At the tail of a toy quadcopter, a door opened by a finger keeps a 13.5 g battery in its bay and must stay attached when it swings out through 90 degrees. Measured in mm from the ground and the craft's centre, y toward the tail, the hull offers open-topped slots 2 wide at y = 44 for a hinge axis at z = 27.4, between jambs 22.6 apart, and the frame, fitted after the door, closes these slots down to z = 28.4; a sill at z = 11 with a sprung catch 12 wide, whose 1 high barb stands at y = 45.3; and a post on each side at x = 10.6 to 11.8, y = 42.9 to 43.9, up to z = 22.5. The battery is 20 wide, lies between z = 12.2 and 17.7 and ends at y = 39.5, and 100,000 doors are needed each year.

A plate 1.1 mm thick and 22.2 mm wide closes the opening. Its lower edge is at z = 11.2, so the catch's barb holds it by 0.8 mm. Two 1.8 mm pins, 1.3 mm long, drop into the hull's slots from above, and the frame then shuts them in with 0.1 mm to spare.

The battery ends 4.5 mm short of the door. Two ribs, 4.2 mm long, fill that space to within 0.3 mm and keep the pack from sliding back.

A stay reaches 7 mm inward from each side of the hinge. With the door open at 90 degrees the stays point down, and their lips meet the posts over a height of 2.1 mm. That stops the door before its pins are levered out.

A ridge 12 mm long and 0.8 mm proud gives the finger a hold. Injection-moulded ABS gives pins, stays and ribs in one piece, with the mould parted through the pins.

The model, in CadQuery:

```python
"""Battery door."""

import cadquery as cq

DRAFT = 0.6  # of the pack's ribs, degrees
BELLY_Z = 10
BELLY_WALL = 1
FLOOR = BELLY_Z + BELLY_WALL
PACK_W, PACK_L, PACK_T, PACK_FRONT = 20, 62, 5.5, -22.5  # 552060 pouch cell with its protection board
PACK_END, PACK_PLAY = PACK_FRONT + PACK_L, 0.3  # the length is the pack's greatest
BED_Z = FLOOR + 1.2
RAIL_X = PACK_W / 2 + 0.5
DOOR_Y, DOOR_T, DOOR_HALF, HINGE_Z, HINGE_D, HINGE_L = 44, 1.1, 11.1, 27.4, 1.8, 1.3
STAY_L = 7
STAY_RISE = 1.1
GRIP_Z = 17
GRIP_H = 0.8


def across(y):
    """The workplane at y, with its x and y along the product's x and z."""
    return cq.Workplane("XZ", origin=(0, y, 0))


door = cq.Workplane("XY", origin=(0, DOOR_Y, FLOOR + 0.2)).box(
    2 * DOOR_HALF, DOOR_T, HINGE_Z - FLOOR - 0.2, centered=(True, False, False)
)

hinge_plane = cq.Plane(origin=(0, DOOR_Y, HINGE_Z), xDir=(0, -1, 1), normal=(1, 0, 0))
door = door.union(cq.Workplane(hinge_plane).circle(HINGE_D / 2).extrude(DOOR_HALF + HINGE_L, both=True))

for side in (1, -1):
    # ribs that keep the pack from sliding back
    rib = (
        across(DOOR_Y)
        .center(side * 7.5, BED_Z + PACK_T / 2 + 0.5)
        .rect(1.2, 3.4)
        .extrude(DOOR_Y - PACK_END - PACK_PLAY, taper=DRAFT)
    )
    ends = []  # the stay: a cheek with a lip along its top
    for y, heel, draft in ((DOOR_Y, -2, 0), (DOOR_Y - STAY_L, 0.8, 0.07)):
        cheek, lip, under, top = RAIL_X - 0.3 - draft, DOOR_HALF + 0.07 - draft, STAY_RISE + draft, STAY_RISE + 1.5 - draft
        corners = [(RAIL_X - 1.6 + draft, heel), (cheek, heel), (cheek, under), (lip, under), (lip, top), (RAIL_X - 1.6 + draft, top)]
        ends.append(cq.Wire.makePolygon([cq.Vector(side * x, y, HINGE_Z + z) for x, z in corners], close=True))
    stay = cq.Workplane(obj=cq.Solid.makeLoft(ends, True))
    door = door.union(rib).union(stay)

grip = across(DOOR_Y + DOOR_T).center(0, GRIP_Z).slot2D(12, 1.2).extrude(-GRIP_H)

result = door.union(grip)
```
